A damper's gas reservoir hangs beside its lower mount, and a two-part clamp holds them together. This is the half that takes the screws' threads.

Put the origin on the mount's axis, in the plane where the halves meet. The mount is an aluminium tube of 58 outside with a wall of only 2 mm. A slot for the hose, 22 mm wide, opens that wall on the plus side, centred 37° above the meeting plane on this half's side. As the clamp is now placed, the slot's upper end reaches 9.5 mm under it. The reservoir is 50 outside, with its axis 72.5 to one side. The other half passes three M4 x 12 screws, at −104.5, −38.25 and +36 along the line of the axes, the reservoir being on the minus side. Their heads seat 5 mm behind the meeting plane. They are tightened to 2.5 Nm.

The reservoir weighs about 0.5 kg, and kerbs shake it at up to 40 g: 200 N. The owner slackens the clamp to slide it when setting ride height, in salt and grit. We need 1,200 a year.

Each screw pulls 2.5/(0.2 × 0.004) = 3.1 kN. Even if only the outer screw gripped the reservoir, friction on both halves would hold 2 × 0.15 × 3,100 = 930 N against 200. A band 10 mm wide is therefore enough, and it spreads the squeeze on the thin tube where that tube is whole. Over the slot the wall's free edges could bend inward, so the clamp must sit 10 mm higher on the mount, clear of the slot. It stays there when ride height is set, and the reservoir slides through it.

I mill the half from 6061 plate, tumble it and anodise it black. It has two half-round saddles, of 29 and 25 mm radius, with 4.5 mm of metal over each. Straight flanks run from these arcs to the ears, and a 12 mm radius rounds the waist between the saddles.

The meeting faces stand back 0.2 mm from the plane. Without that gap the halves could touch before they grip, and the screws would squeeze neither tube.

The M4 threads are 8 mm deep in blind holes drilled to 9.5. The screws reach 7 mm past the plane, so 6.8 mm of thread holds them, 1.7 diameters in aluminium that is often loosened.

The part in CadQuery (millimetres):

```python
"""Bracket top."""

from math import radians, sqrt, tan
import cadquery as cq

MOUNT_D = 58
CAN_X = -72.5
CAN_D = 50
BRACKET_T, BRACKET_WALL, EAR, EAR_H, WAIST_H, WAIST_R, SPLIT = 10, 4.5, 13.5, 9.5, 21, 12, 0.4  # the split lets the screws squeeze both tubes
SCREW_D = 4
SCREW_IN = 6.5
M4_PITCH, TAPPED_L, DRILLED_L = 0.7, 8, 9.5
SCREW_XS = (CAN_X - CAN_D / 2 - EAR + SCREW_IN, (CAN_X + CAN_D / 2 - MOUNT_D / 2) / 2, MOUNT_D / 2 + EAR - SCREW_IN)


def drilled(x):
    """A tapped hole up from the split, its core drilled deeper with a 118 degree point."""
    r, core_r = SCREW_D / 2, (SCREW_D - M4_PITCH) / 2
    return (
        cq.Workplane("XY", origin=(x, SPLIT / 2, BRACKET_T / 2))
        .polyline([
            (0, 0),
            (r, 0),
            (r, TAPPED_L),
            (core_r, TAPPED_L),
            (core_r, DRILLED_L),
            (0, DRILLED_L + core_r / tan(radians(59))),
        ])
        .close()
        .revolve(360, (0, 0), (0, 1))
    )


def tangent_point(centre, r, point):
    """Where a line from point touches the top of a circle."""
    out = point - centre
    along, across = r * r / out.Length**2, r * sqrt(out.Length**2 - r * r) / out.Length**2
    return max((centre + out * along + cq.Vector(-out.y, out.x) * (side * across) for side in (1, -1)), key=lambda p: p.y)


def bracket_body():
    """One half: the mount's saddle at the origin, the canister's at CAN_X."""
    mount, can = cq.Vector(0, 0), cq.Vector(CAN_X, 0)
    mount_r, can_r = MOUNT_D / 2 + BRACKET_WALL, CAN_D / 2 + BRACKET_WALL
    mount_ear = cq.Vector(MOUNT_D / 2 + EAR, EAR_H)
    can_ear = cq.Vector(CAN_X - CAN_D / 2 - EAR, EAR_H)
    waist = cq.Vector(SCREW_XS[1], WAIST_H)

    mount_out = tangent_point(mount, mount_r, mount_ear)
    mount_in = tangent_point(mount, mount_r, waist)
    can_in = tangent_point(can, can_r, waist)
    can_out = tangent_point(can, can_r, can_ear)

    bores = (
        cq.Workplane("XY")
        .circle(MOUNT_D / 2)
        .moveTo(CAN_X, 0)
        .circle(CAN_D / 2)
        .extrude(BRACKET_T)
    )
    return (
        cq.Workplane("XY")
        .moveTo(mount_ear.x, SPLIT / 2)
        .lineTo(mount_ear.x, mount_ear.y)
        .lineTo(mount_out.x, mount_out.y)
        .threePointArc((0, mount_r), (mount_in.x, mount_in.y))
        .lineTo(waist.x, waist.y)
        .lineTo(can_in.x, can_in.y)
        .threePointArc((CAN_X, can_r), (can_out.x, can_out.y))
        .lineTo(can_ear.x, can_ear.y)
        .lineTo(can_ear.x, SPLIT / 2)
        .close()
        .extrude(BRACKET_T)
        .edges("|Z")
        .edges(cq.selectors.NearestToPointSelector((waist.x, waist.y, BRACKET_T / 2)))
        .fillet(WAIST_R)
        .cut(bores)
    )


half = bracket_body()
for x in SCREW_XS:
    half = half.cut(drilled(x))

result = half
```
